A sprinkler's main jet needs a nozzle that a grower can take off, clear and refit by hand, with wet fingers and within a quarter turn.

Datum: the end face of the branch pipe, z outward along the jet. The pipe is 11 mm outside. Its mouth is a 9.2 mm gland, 2.1 mm deep, for a 6.5 × 1.5 mm O-ring, followed by an 8 mm bore. Two opposite lugs, 13.8 mm across, run from z = 0 to −2.6. Behind each is a stop, 2.25 mm to one side of the locked position's centre line, and at that centre line a rounded nib of 1 mm radius stands 0.3 mm proud of the pipe. On the side away from the stop, each lug ends 0.8 mm past the centre line. A frame leg, 6 mm wide, stands over the pipe, square to the lugs, with its flange 7.5 mm above the axis.

Pass about 0.8 m³/h at 3 bar in a clean jet. Water pushes outward with 33 N at 5 bar and 66 N at the 10 bar proof. A swinging arm passes 6.5 mm in front of the datum on the jet's axis, and 4.9 mm in front of it 9.8 mm to the side. Sun, fine sand; 300,000 a year.

At 3 bar, 0.8 m³/h takes a 3.5 mm bore with a discharge coefficient of 0.95. A cone leads into it from 4.8 mm, with four 1 mm fins to straighten the flow, and the last 1.5 mm is parallel. The exit edge lies 2.2 mm deep in a recess, safe from knocks.

Two ribbed wings give the fingers a hold. Inside each is a hook, 4.4 mm wide and 1.9 mm high, that turns behind a lug. It comes free after 31° of twist, and the wings meet the frame leg at 35°. At proof pressure each carries 33 N, about 4 MPa in shear. The hooks clear the pipe by 0.15 mm, so each wing springs 0.15 mm over the nib, which then drops into a groove.

The spigot is 6.8 mm across and squeezes the O-ring 20%.

I mould it in acetal, which is springy enough for the click. It must be a UV-stabilised grade, as plain acetal chalks and cracks in the sun. A slot through the face above each hook lets the steel form it, so the tool pulls straight. The head stands 3.7 mm out, 1.2 mm clear of the arm at the wing tips.

CAD program (CadQuery, mm):

```python
"""Main nozzle."""

import math

import cadquery as cq

DRAFT, LEAST_DRAFT = 1, 0.6
PLAY, CLOSE_PLAY = 0.3, 0.2  # of moulded fits that run, and of those that locate
EDGE = 0.4  # broken edges and lead-ins
BRANCH_D = 11
GLAND_D = 9.2
LUG_D = 13.8
MAIN_LUG_T = 2.6
NIB_R, NIB_H = 1, 0.3  # a detent behind each lug: the wing springs over it, and it clicks into the hook's groove
MAIN_BORE = 3.5
NOZZLE_D, NOZZLE_T, MOUTH_D, MOUTH_DEPTH = 12.4, 3.7, 9, 2.2
WING_X, WING_W, WING_L, GRIP_D, GRIP_X = 8.3, 9, 4.7, 2, 8.8
HOOK_W = 4.4
HOOK_BORE = BRANCH_D + PLAY
HOOK_LEAD = 0.6
RING_CORD = 1.5
RING_SQUEEZE = 0.2
SPIGOT_D, SPIGOT_L, SPIGOT_BORE, FIN_T, FINS = GLAND_D - 2 * RING_CORD * (1 - RING_SQUEEZE), 5.5, 4.8, 1, 4


def turned(*outline):
    """A solid of revolution about z from (radius, z) corners."""
    return cq.Workplane("XZ").polyline(outline).close().revolve(360, (0, 0, 0), (0, 1, 0))


def wings(height):
    """Both wings, extruded from z = 0 and narrowing by the draft angle."""
    plate = cq.Workplane("XY").rect(2 * WING_X, WING_W - GRIP_D).extrude(height, taper=DRAFT)
    outer_ribs = (
        cq.Workplane("XY")
        .pushPoints([(0, -(WING_W - GRIP_D) / 2), (0, (WING_W - GRIP_D) / 2)])
        .slot2D(2 * GRIP_X - 0.6 + GRIP_D, GRIP_D)
        .extrude(height, taper=DRAFT)
    )
    middle_rib = cq.Workplane("XY").slot2D(2 * GRIP_X + GRIP_D, GRIP_D).extrude(height, taper=DRAFT)
    return plate.union(outer_ribs).union(middle_rib)


def hook_slots(lug_t):
    """The two slots in a nozzle's face, through which its hooks are formed."""
    z0, z1 = -lug_t - CLOSE_PLAY, NOZZLE_T
    flare = (z1 - z0) * math.tan(math.radians(DRAFT))
    outer, inner, side = (LUG_D + PLAY) / 2 + 0.1, HOOK_BORE / 2 - 0.1, HOOK_W / 2 + 0.1
    band = (
        cq.Workplane("YZ")
        .polyline([(-side, z0), (side, z0), (side + flare, z1), (-side - flare, z1)])
        .close()
        .extrude(WING_X, both=True)
    )
    return turned((inner, z0), (outer, z0), (outer + flare, z1), (inner - flare, z1)).intersect(band)


bore = MAIN_BORE
lug_t = MAIN_LUG_T

inside, floor, spigot, hook = (LUG_D + PLAY) / 2, NOZZLE_T - MOUTH_DEPTH, SPIGOT_D / 2, HOOK_BORE / 2

head = (
    wings(NOZZLE_T)  # three grip ribs on each wing
    .union(cq.Workplane("XY").circle(NOZZLE_D / 2).extrude(NOZZLE_T, taper=DRAFT))
    .faces(">Z")
    .edges()
    .chamfer(0.2)
)
nozzle = head.union(wings(-WING_L)).cut(
    turned((0, -WING_L), (inside + 0.1, -WING_L), (inside, 0), (0, 0))
)

# hooks, each with a groove for the nib
hook_t = WING_L - lug_t - CLOSE_PLAY
hook_plane = cq.Workplane("XY", origin=(0, 0, -WING_L))
groove_x = BRANCH_D / 2 + NIB_H - NIB_R
hooks = (
    hook_plane.circle(inside + EDGE)
    .circle(hook)
    .extrude(hook_t)
    .intersect(hook_plane.rect(2 * WING_X, HOOK_W).extrude(hook_t))
    .cut(hook_plane.pushPoints([(groove_x, 0), (-groove_x, 0)]).circle(NIB_R + 0.05).extrude(hook_t))
)
nozzle = (
    nozzle.union(hooks)
    .cut(
        turned(
            (0, -WING_L),
            (hook + HOOK_LEAD, -WING_L),
            (hook - HOOK_LEAD, 2 * HOOK_LEAD - WING_L),
            (0, 2 * HOOK_LEAD - WING_L),
        )
    )
    .cut(hook_slots(lug_t))
)

nozzle = nozzle.union(
    turned((0, 0), (spigot, 0), (spigot, EDGE - SPIGOT_L), (spigot - 0.2, -SPIGOT_L), (0, -SPIGOT_L))
).cut(
    turned(
        (0, -SPIGOT_L),
        (SPIGOT_BORE / 2, -SPIGOT_L),
        (bore / 2, 0),
        (bore / 2, floor),
        (MOUTH_D / 2 - 0.6, floor),
        (MOUTH_D / 2, NOZZLE_T),
        (0, NOZZLE_T),
    )
)

# straightening fins
fins = (
    cq.Workplane("XY")
    .polarArray(MAIN_BORE / 2 + 0.1, 45, 360, FINS)
    .rect((SPIGOT_BORE - MAIN_BORE) / 2 + EDGE, FIN_T, centered=(False, True))
    .extrude(EDGE - SPIGOT_L, taper=LEAST_DRAFT)
)

result = nozzle.union(fins)
```
